Design the fork that stores one tool holder in a magazine pocket. Datum: the tool's upright axis, at the groove's mid-plane.

The holder enters and leaves through the front, pushed with at most 150 N. Flange 63 mm; 60° groove, 6.75 wide at the mouth, 3.75 at the root, root diameter 55. It weighs 60 N, must sit without play, lean under 0.5° at 3.6 Nm and resist 118 N toward the front.

Carrier: guide plates at ±17.75 mm, cut back to a 98 mm wide U around the tool; a post, 15 wide from 36 to 50 behind, then 14 with a round back centred at 59.5; a back wall at 86.5. Clear the 90 mm spindle nose, 18 above the datum, by 1.5.

Room: 135 wide with all movement, 30 ahead. Limit: 200 g. Coolant, oil, chips, up to 40 °C. 300 a year; no money for a mould.

One piece of UHMW-PE can open for the flange and then grip it, with no joints for chips to jam. Milling it from plate needs no mould.

Two stiff jaws meet in a U-shaped spring behind the seat, with legs about 14.5 mm deep. Its slot clears the post by 0.25 mm a side. The throat is 55.5 mm, so each jaw opens 5 mm to pass the holder.

The rib flanks stand 1 mm inside the groove's at the holder's sides, which keeps the jaws sprung. A 3.65 mm tongue in the 3.75 mm root slot limits lean to 0.16°; play between the plates adds 0.26°, and the sum of 0.42° keeps under 0.5°. A 3.5 mm tongue would miss it by 0.15°: 0.39° + 0.26° = 0.65°.

Rims, loops and pegs are 35 mm thick and slide between the plates. A 2 mm recess in each face clears the spindle nose by 2.5 mm, either way up.

Mass: 163 g. Pull-out is an estimated 123 N at friction 0.15 but 78 N oiled, short of 118. A spring 1.5 times stiffer would hold, but pushing a dry holder out would then take 186 N, over the 150 allowed. So the carrier's designer is asked for stops beside the jaw tips, 55.5 mm either side of the tool's axis, that draw back only for a tool change: they let each jaw open under 2 mm of the 5 that frees the holder. The fork must not carry tools until the carrier has them.

CAD program (CadQuery, mm):

```python
"""Gripper fork."""

import cadquery as cq
from math import acos, asin, atan2, cos, degrees, radians, sin, tan

THICK = 35  # sets the spring force
EDGE_R = 1
CORNER_R = 1.5
FLANGE_D = 63
GROOVE_D = 55
GROOVE_W = 6.75
GROOVE_ANGLE = 60
PRELOAD = 1  # each rib's flanks are cut so far inside the groove's: a seated holder keeps the loops sprung
RELIEF = 1.25  # the seat wall stands clear of a seated holder, so that only the ribs bear
TONGUE_T = 3.65  # the rib's flat tip lies in the groove's 3.75 root slot and keeps the holder from tilting
TONGUE_GAP = 0.25  # to the groove's root
SEAT_R = FLANGE_D / 2 + RELIEF
RIB_R = GROOVE_D / 2 + TONGUE_GAP
RIB_ROOT = GROOVE_W + 2 * RELIEF * tan(radians(GROOVE_ANGLE / 2))  # width at the seat wall
RIB_THROAT = 47.5
RIB_NOSE_R = 12  # the tongue runs out along it
RIB_END_Y = -23
JAW_R = 54
TOE_IN = 1.5
THROAT = 55.5  # between the walls; it sets the force that pulls a holder out
NOSE_R = 3
LEAD_IN = 30
TIP_Y = -22
RIM_END_R = 2.5  # each rim ends in a round that stands out of the jaw's tip
RIM_END_TURN = 10
TIP_SLANT = 5
HEEL_SLANT = 30
NOTCH_R = 5.25
NOTCH_Y = 44.5
RECESS_R = 48.5
RECESS_DEPTH = 2
RECESS_SLOPE = 60
COVE_R = 2
SLOT_W = 15.5
SLOT_END_W = 14.5
STEP_Y = 51
STEP_LENGTH = 2.5
FLARE_Y = 34
FLARE = 22
BLEND_R = 4.5
INNER_R = 13.25
INNER_Y = 59.5
CHANNEL_W = 4.5
CHANNEL_Y = 37.5
CHANNEL_DEPTH = 9  # the solid floor makes one stiff spring of both loops
OUTER_WALL = 4.25
OUTER_Y = 64
ARM_T = 15
ARM_X = 52.5
ARM_TAPER = 14.5
ARM_TIP_R = 6
KNEE_R = 20
PEG_D = 12.5
PEG_AT = cq.Vector(40.5, 68)
DOME_R = 5
BEAD_T = 17.5  # thickness over both beads
BEAD_W = 2.5
BEAD_LENGTH = 17
SEAT_AT = cq.Vector(-PRELOAD, 0)
OUTER_R = INNER_R + CHANNEL_W + OUTER_WALL
CHANNEL_X = INNER_R + CHANNEL_W / 2
BEAD_X = BEAD_W / 2 - ARM_TIP_R
NOTCH_AT = cq.Vector(OUTER_R + NOTCH_R, NOTCH_Y)
ARM_SPAN = PEG_AT - NOTCH_AT
ARM_LEAN = degrees(atan2(ARM_SPAN.x, ARM_SPAN.y) - asin((ARM_TIP_R + NOTCH_R) / ARM_SPAN.Length))


def polar(radius, angle):
    return cq.Vector(radius * cos(radians(angle)), radius * sin(radians(angle)))


def arc(centre, radius, start, end):
    """The middle and the end of an arc between two angles."""
    return centre + polar(radius, (start + end) / 2), centre + polar(radius, end)


def corners(body, *points):
    """The upright edges nearest to the points."""
    edges = body.edges("|Z").vals()
    return body.newObject(
        [min(edges, key=lambda e: (e.Center() - cq.Vector(p)).Length) for p in points]
    )


def mouth_plan(radius, throat, nose_r):
    """Right half of the room between the jaws: a seat of that radius, nose, lead-in and centre slot."""
    wrap = degrees(acos((throat / 2 + PRELOAD + nose_r) / (radius + nose_r)))
    nose_at = SEAT_AT + polar(radius + nose_r, -wrap)
    lead = nose_at + polar(nose_r, 180 + LEAD_IN)
    lead_end = lead + polar(radius / 2, LEAD_IN - 90)
    flare = (SLOT_W / 2, FLARE_Y)
    step = (SLOT_W / 2, STEP_Y), (SLOT_END_W / 2, STEP_Y + STEP_LENGTH)
    # the round between the seat and the flare touches both
    reach = (cq.Vector(flare) - SEAT_AT).dot(polar(1, FLARE)) + BLEND_R
    blend = FLARE + degrees(acos(reach / (radius + BLEND_R)))
    blend_at = SEAT_AT + polar(radius + BLEND_R, blend)
    plan = (
        cq.Workplane(origin=(0, 0, -THICK))
        .moveTo(SEAT_AT.x, lead_end.y)
        .lineTo(lead_end.x, lead_end.y)
        .lineTo(lead.x, lead.y)
        .threePointArc(*arc(nose_at, nose_r, 180 + LEAD_IN, 180 - wrap))
        .threePointArc(*arc(SEAT_AT, radius, -wrap, blend))
        .threePointArc(*arc(blend_at, BLEND_R, 180 + blend, 180 + FLARE))
        .lineTo(*flare)
        .lineTo(*step[0])
        .lineTo(*step[1])
        .lineTo(SLOT_END_W / 2, INNER_Y)
        .threePointArc(*arc(cq.Vector(0, INNER_Y), SLOT_END_W / 2, 0, 90))
        .lineTo(SEAT_AT.x, INNER_Y + SLOT_END_W / 2)
        .close()
        .extrude(2 * THICK)
    )
    return corners(plan, flare, *step).fillet(BLEND_R)


def channel_plan():
    """The channel between the two spring loops."""
    outer_r = INNER_R + CHANNEL_W
    end_y = CHANNEL_Y - CHANNEL_W / 2
    return (
        cq.Workplane()
        .moveTo(INNER_R, CHANNEL_Y)
        .lineTo(INNER_R, INNER_Y)
        .threePointArc((0, INNER_Y + INNER_R), (-INNER_R, INNER_Y))
        .lineTo(-INNER_R, CHANNEL_Y)
        .threePointArc((-CHANNEL_X, end_y), (-outer_r, CHANNEL_Y))
        .lineTo(-outer_r, OUTER_Y)
        .threePointArc((0, OUTER_Y + outer_r), (outer_r, OUTER_Y))
        .lineTo(outer_r, CHANNEL_Y)
        .threePointArc((CHANNEL_X, end_y), (INNER_R, CHANNEL_Y))
        .close()
        .extrude(THICK)
    )


def body_plan():
    """Both jaws and the loops that join them."""
    heel_off = NOTCH_AT.dot(polar(1, 90 + HEEL_SLANT)) - NOTCH_R
    heel_angle = 90 + HEEL_SLANT - degrees(acos(heel_off / JAW_R))
    heel = polar(JAW_R, heel_angle)
    back = polar(JAW_R, -TOE_IN)
    side = back + polar(back.y - TIP_Y - RIM_END_R, -90 - TOE_IN)
    end_at = side - polar(RIM_END_R, -TOE_IN)
    blend_at = end_at + polar(RIM_END_R + BLEND_R, -90 - RIM_END_TURN)
    tip = blend_at + polar(BLEND_R, 90 + TIP_SLANT)
    plan = (
        cq.Workplane(origin=(0, 0, -THICK))
        .moveTo(0, OUTER_Y + OUTER_R)
        .threePointArc(*arc(cq.Vector(0, OUTER_Y), OUTER_R, 90, 0))
        .lineTo(OUTER_R, NOTCH_Y)
        .threePointArc(*arc(NOTCH_AT, NOTCH_R, 180, 270 + HEEL_SLANT))
        .lineTo(heel.x, heel.y)
        .threePointArc(*arc(cq.Vector(0, 0), JAW_R, heel_angle, -TOE_IN))
        .lineTo(side.x, side.y)
        .threePointArc(*arc(end_at, RIM_END_R, -TOE_IN, -90 - RIM_END_TURN))
        .threePointArc(*arc(blend_at, BLEND_R, 90 - RIM_END_TURN, 90 + TIP_SLANT))
        .lineTo(0, tip.y - tip.x * tan(radians(TIP_SLANT)))
        .close()
        .extrude(2 * THICK)
        .cut(mouth_plan(SEAT_R, THROAT, NOSE_R))
    )
    return corners(plan, heel, (SEAT_R, TIP_Y)).fillet(CORNER_R).mirror("YZ", union=True)


def seat_line():
    """The wall that carries the right rib, from the centre slot to the jaw's tip."""
    wall = cq.selectors.BoxSelector(
        (0, -SEAT_R, -THICK - 1), (SEAT_R + EDGE_R, SEAT_R, -THICK + 1)
    )
    ends = [v.Center() for v in body_plan().edges(wall).vertices().vals()]
    slot, seat, nose, lead, corner, tip = sorted(ends, key=lambda p: -p.y)
    return (
        cq.Workplane()
        .moveTo(slot.x, slot.y)
        .radiusArc((seat.x, seat.y), -BLEND_R)
        .radiusArc((nose.x, nose.y), SEAT_R)
        .radiusArc((lead.x, lead.y), -NOSE_R)
        .lineTo(corner.x, corner.y)
        .radiusArc((tip.x, tip.y), -CORNER_R)
        .wire()
        .val()
    )


def rib_plan(height):
    """The right rib, rooted in its jaw."""
    plan = (
        cq.Workplane(origin=(0, RIB_END_Y, -height / 2))
        .rect(SEAT_R + EDGE_R, FLARE_Y - RIB_END_Y, centered=False)
        .extrude(height)
        .cut(mouth_plan(RIB_R, RIB_THROAT, RIB_NOSE_R))
    )
    return corners(plan, (RIB_R, RIB_END_Y)).fillet(CORNER_R)


def arm_plan(height):
    """The right arm, rooted in its jaw."""
    tip = PEG_AT + polar(ARM_TIP_R, ARM_TAPER)
    notch = NOTCH_AT + polar(NOTCH_R, -ARM_LEAN)
    knee = tip + polar((ARM_X - tip.x) / sin(radians(ARM_TAPER)), ARM_TAPER - 90)
    plan = (
        cq.Workplane(origin=(0, 0, -height / 2))
        .moveTo(ARM_X, 0)
        .lineTo(knee.x, knee.y)
        .lineTo(tip.x, tip.y)
        .threePointArc(*arc(PEG_AT, ARM_TIP_R, ARM_TAPER, 180 - ARM_LEAN))
        .lineTo(notch.x, notch.y)
        .threePointArc(*arc(NOTCH_AT, NOTCH_R, -ARM_LEAN, -90))
        .lineTo(RECESS_R, 0)
        .close()
        .extrude(height)
    )
    return corners(plan, knee).fillet(KNEE_R)


def bead_plan(height):
    """The stiffening bead that runs from the right peg along the arm's inner edge."""
    inner_x = BEAD_W - ARM_TIP_R
    meet_angle = -degrees(acos(inner_x / ARM_TIP_R))
    plan = (
        cq.Workplane(origin=(0, 0, -height / 2))
        .moveTo(-ARM_TIP_R, 0)
        .lineTo(-ARM_TIP_R, -BEAD_LENGTH)
        .threePointArc((BEAD_X, -BEAD_LENGTH - BEAD_W / 2), (inner_x, -BEAD_LENGTH))
        .lineTo(inner_x, polar(ARM_TIP_R, meet_angle).y)
        .threePointArc(*arc(cq.Vector(0, 0), ARM_TIP_R, meet_angle, 180))
        .close()
        .extrude(height)
    )
    plan = corners(plan, (0, -ARM_TIP_R)).fillet(BEAD_W)
    return plan.rotate((0, 0, 0), (0, 0, 1), -ARM_LEAN).translate(PEG_AT)


def peg_plan(height):
    """The right peg."""
    return cq.Workplane(origin=(PEG_AT.x, PEG_AT.y, -height / 2)).circle(PEG_D / 2).extrude(height)


def jaws():
    """The jaws and loops."""
    recess = (
        cq.Workplane(origin=(0, TIP_Y, THICK / 2 - RECESS_DEPTH))
        .slot2D(2 * RECESS_R - 2 * TIP_Y, 2 * RECESS_R, 90)
        .extrude(RECESS_DEPTH, taper=RECESS_SLOPE - 90)
    )
    body = cq.Workplane().circle(2 * JAW_R).extrude(THICK / 2).cut(recess)
    body = body.faces("|Z").faces(">Z[1]").edges().fillet(COVE_R)
    top = body.faces(">Z")
    body = top.newObject(top.val().innerWires()).edges().fillet(CORNER_R)
    body = body.mirror("XY", union=True).intersect(body_plan())
    walls = body.faces().filter(lambda f: f.BoundingBox().zmin < 0 < f.BoundingBox().zmax)
    rims = walls.edges().filter(lambda e: e.BoundingBox().zmin > 0 or e.BoundingBox().zmax < 0)
    return rims.fillet(EDGE_R)


def rib():
    """The right rib with its tongue."""
    path = seat_line()
    apex = RIB_ROOT / 2 / tan(radians(GROOVE_ANGLE / 2))
    start = cq.Plane(origin=path.startPoint(), xDir=(0, 0, 1), normal=path.tangentAt(0))
    return (
        cq.Workplane(start)
        .polyline([(0, apex), (-RIB_ROOT / 2, 0), (0, -EDGE_R), (RIB_ROOT / 2, 0)])
        .close()
        .sweep(path, transition="transformed")
        .union(rib_plan(TONGUE_T))
        .intersect(rib_plan(THICK))
    )


def pad(plan, radius):
    """A flat feature with rounded edges."""
    return plan.faces("|Z").edges().fillet(radius)


floor = THICK / 2 - CHANNEL_DEPTH
channel = channel_plan().translate((0, 0, floor))
features = (
    pad(arm_plan(ARM_T), EDGE_R)
    .union(pad(bead_plan(BEAD_T), EDGE_R))
    .union(pad(peg_plan(THICK), DOME_R))
    .union(rib())
    .mirror("YZ", union=True)
)
fork = jaws().cut(channel)
channel_walls = fork.faces().filter(lambda f: abs(f.BoundingBox().zmin - floor) < EDGE_R)
fork = channel_walls.edges().filter(lambda e: e.BoundingBox().zmin > floor + EDGE_R).fillet(EDGE_R)

result = features.union(fork)
```
